Trays of electronic components stand on this shelf surface in a cleanroom rack. Positions count from the rack's middle. Rails 25 mm wide run under all four edges, with outer faces at ±310 and ±500 mm; under the lowest shelf two more cross the width at ±160 along the length. The two shelves above it have ribs there instead, 25 mm wide and 10 mm high, and one more 25 mm rail lengthwise under the middle. Corner posts, 25 mm square and centred at ±297.5 and ±487.5, pass up through the surface. The shelf carries 60 kg, spread evenly, and is welded to the outer rails. Hands and cloths run along its edges. Each rack has three, so 150 are made a year.

The widest free span between rails is 302.5 mm, so the sheet can be thin. At 0.8 mm in 304, 60 kg over the shelf is about 0.001 N/mm². Taken as a strip held at both ends, it bends with some 70 MPa and sags 2.6 mm at most, which trays tolerate.

The blank measures 617 × 997 mm, 1.5 mm inside the rails' outer faces all round. That ledge gives the weld a place and keeps the sheet's edge from standing out. Each corner is notched for its post with 0.3 mm of clearance. The laser cuts everything flat, and there are no folds, since the rails give the stiffness. So large a sheet won't go into a tumbler; its edges are brushed to a 0.2 mm break.

CAD program (CadQuery, mm):

```python
"""Shelf panel."""

import cadquery as cq

THIN_BREAK = 0.2
RACK_W = 620
RACK_L = 1000
TUBE = 25
PANEL_T = 0.8
PANEL_INSET = 1.5
LEG_X = (RACK_W - TUBE) / 2
LEG_Y = (RACK_L - TUBE) / 2

PANEL = RACK_W - 2 * PANEL_INSET, RACK_L - 2 * PANEL_INSET

result = (
    cq.Workplane("XY")
    .rect(*PANEL)
    .extrude(PANEL_T)
    .rarray(2 * LEG_X, 2 * LEG_Y, 2, 2)
    .rect(TUBE + 0.6, TUBE + 0.6)
    .cutThruAll()
    .faces("|Z")
    .edges()
    .chamfer(THIN_BREAK)
)
```
